- **Job:** close the top of a floor-standing pump cabinet and hold its upper end square.
- **Shell:** one wrapped steel sheet, 975 × 300 mm outside and 972 × 297 inside, with 1.5 mm inside corner radii. The back is open except for a 40 mm return at each side. The front has a large opening that starts 55 mm below the top edge.
- **Upright:** a steel channel 380 mm wide stands inside, near the front wall, and must be tied at its top. Pumps, valves, pipework and controls, about 50 kg together, hang up to 119 mm behind it; it is 1.2 m tall. Its end can be cut to suit.
- **Top edge:** nothing may stand above the shell.
- **Environment:** indoors, up to 35 °C outside, with drips possible from pipes nearby.
- **Quantity:** 100 a year.

The load is small: 50 × 9.81 × 0.119 / 1.2 = 49 N at the upright's top. Stiffness and a clean edge decide the shape.

I make the roof from DC01 sheet, 1.52 mm, laser-cut and folded into a shallow pan of 971 × 296 mm, with its flanges down. It drops inside the shell, flush with the top edge, is stitch-welded to shell and upright, and is powder-coated with them. A pan exactly as large as the shell's inside would have no play for the tolerance of the folds, so it could jam or push the walls out. This one is 1 mm smaller each way; that leaves 0.5 mm a side, which the stitch welds bridge.

The flanges are 20 mm deep. That gives the welds a face to lie on and stays well above the front opening, 55 mm down. The rear flange also stiffens the edge that spans the open back.

A 3 mm notch at each corner keeps the bends apart and clears the shell's inside radius. The sheet has no other opening, so it keeps most drips out; a few can still seep in at the notches, between the stitch welds and behind the rear flange.

The part in CadQuery (millimetres):

```python
"""Roof, drawn upside down: its top face lies on z = 0 and its flanges point to +z."""

import cadquery as cq

THIN = 1.52
CAB_D = 300
CAB_L = 975
PAN_H = 20
ROOF_PLAY = 0.5  # a side, to the shell's inside


def channel(plane, width, height, length, t):
    """A folded channel on z = 0."""
    x = width / 2
    return (
        cq.Workplane(plane)
        .moveTo(-x, height)
        .lineTo(-x, 2 * t)
        .tangentArcPoint((-x + 2 * t, 0), relative=False)
        .lineTo(x - 2 * t, 0)
        .tangentArcPoint((x, 2 * t), relative=False)
        .lineTo(x, height)
        .lineTo(x - t, height)
        .lineTo(x - t, 2 * t)
        .tangentArcPoint((x - 2 * t, t), relative=False)
        .lineTo(-x + 2 * t, t)
        .tangentArcPoint((-x + t, 2 * t), relative=False)
        .lineTo(-x + t, height)
        .close()
        .extrude(length / 2, both=True)
    )


def pan(length, width, height, t):
    """A sheet with four flanges."""
    return channel("YZ", width, height, length - 4 * t, t).union(
        channel("XZ", length, height, width - 4 * t, t)
    )


roof = pan(CAB_L - 2 * (THIN + ROOF_PLAY), CAB_D - 2 * (THIN + ROOF_PLAY), PAN_H, THIN)

result = roof
```
